The bed of a floor rail comes in two sections that are joined on site. At each joint two box beams, 101.6 mm wide, meet end to end, and something must support both ends at one level.

- The beams' undersides lie 12.7 mm above the underside of the bed's other feet.
- Those feet stand 360 mm to either side of the joint and carry the floor anchors.
- On one of the two beam lines a cable tray runs along the outer side, so levelling has to be done from the inner side.
- The part travels with one section; the other section is set down on it.
- Both beam ends need fine height adjustment before the bed is grouted. Afterwards up to 11 kN rolls over the joint.
- Two joints per bed, 200 pieces a year, one design for both sides.

One plate under both beam ends keeps them level with each other. The 12.7 mm height is fixed, so I laser-cut it from S235 plate of that thickness, 160 mm along the beam and 150 mm across.

The plate lies under almost the full width of the beam and sticks out on the inner side only, where the fitter can get at it. There it has two M12 threads for jack screws, 50 mm to each side of the joint, one by each beam end. The plate is stiff and welded to the first beam, so the two screws are turned together and raise or lower both ends as one.

It has no anchor holes: the next feet, 360 mm away, hold the bed down. It is welded to the first section, and the second simply rests on it until the splice is screwed up. The shape is symmetrical about the joint, so turning it round serves the other beam. Grout then carries the rolling load.

The part in CadQuery (millimetres):

```python
"""Splice foot."""

import cadquery as cq

PLATE = 12.7
ANCHOR_INSET = 26
SPLICE_FOOT = (160, 150)
SPLICE_JACK_X = 50


def both(value):
    return -value, value


def foot_plate(length, width, jacks):
    """The edge on the bed's inner side, next to the jack screws, lies on y = 0; the joint is at x = 0 and the underside on z = 0. The bed is levelled on the jack screws, and the feet are then grouted."""
    return (
        cq.Workplane("XY")
        .box(length, width, PLATE, centered=(True, False, False))
        .edges("|Z")
        .fillet(12)
        .faces(">Z")
        .workplane(origin=(0, 0, PLATE))
        .pushPoints(jacks)
        .hole(12)
    )


result = foot_plate(*SPLICE_FOOT, [(x, ANCHOR_INSET) for x in both(SPLICE_JACK_X)])
```
